A resonator guitar's loose aluminium cone needs a seat inside the body. Datum: the front face of the guitar's top, on the cone's axis.
- The brass top has a 244.5 mm hole here. Around it, its underside lies 1.8 mm behind the datum, free for joining out to radius 131.
- The cone is 241.3 mm across, with its rim curled up at R2. It must rest 22 mm behind the datum and stay within 2 mm of centre.
- Strings press it down with up to 104 N.
- The cone's rear must open to the air in the body.
- During assembly a hand with a block of 84 x 62 x 18 mm must pass through.
- Eight 2.9 mm tapping screws for a cover enter at radius 126.5, the first at 22.5 degrees.
- Two 2.9 mm screws on the lengthwise centreline, 112.5 mm either side of the axis, hold a wooden stick behind the seat.

A round seat with a wall and two flanges suits spinning. I spin it from a ring of 0.8 mm brass C260, which solders to the top.

The wall continues the top's 244.5 mm hole, so the cone has 1.6 mm of play all round. The inner corner is R1.6, tighter than the cone's R2 curl, so the rim sits flat on the ledge instead of riding up the corner.

The ledge runs in to a 216 mm mouth. That leaves 2.8 mm of metal inside the 3.4 mm holes for the stick's screws, and still passes a hand and the block.

The outer flange lies under the top as far as radius 131. There the cover's screws bite into two sheets, 1.6 mm in all, instead of one. Their 2.2 mm pilots are drilled after soldering, so that they line up with the top's.

The model, in CadQuery:

```python
"""Sound well."""

import cadquery as cq

SHEET = 0.8
RECESS = 1
WELL_BORE, WELL_MOUTH, WELL_DEPTH, WELL_BEND = 244.5, 216, 22, 1.6
COVER_R = 131
SCREW_CIRCLE = 126.5
COVER_SCREWS = 8
LEDGE_SCREW_R = 112.5
TAP_PILOT = 2.2
TAP_CLEAR = 3.4
LEDGE_HOLES = [(0, -LEDGE_SCREW_R), (0, LEDGE_SCREW_R)]

floor, flange = -WELL_DEPTH, -RECESS - SHEET
wall = WELL_BORE / 2
outer_bend = WELL_BEND + SHEET

pan = (
    cq.Workplane("XZ")
    .moveTo(WELL_MOUTH / 2, floor)
    .lineTo(wall - WELL_BEND, floor)
    .tangentArcPoint((WELL_BEND, WELL_BEND))
    .lineTo(wall, flange - outer_bend)
    .tangentArcPoint((outer_bend, outer_bend))
    .lineTo(COVER_R, flange)
    .lineTo(COVER_R, flange - SHEET)
    .lineTo(wall + outer_bend, flange - SHEET)
    .tangentArcPoint((-WELL_BEND, -WELL_BEND))
    .lineTo(wall + SHEET, floor + WELL_BEND)
    .tangentArcPoint((-outer_bend, -outer_bend))
    .lineTo(WELL_MOUTH / 2, floor - SHEET)
    .close()
    .revolve(360, (0, 0), (0, 1))
)

well = (
    pan.copyWorkplane(cq.Workplane("XY"))
    .polarArray(SCREW_CIRCLE, 180 / COVER_SCREWS, 360, COVER_SCREWS)
    .hole(TAP_PILOT, 5)
    .copyWorkplane(cq.Workplane("XY"))
    .pushPoints(LEDGE_HOLES)
    .hole(TAP_CLEAR, 30)
)

result = well
```
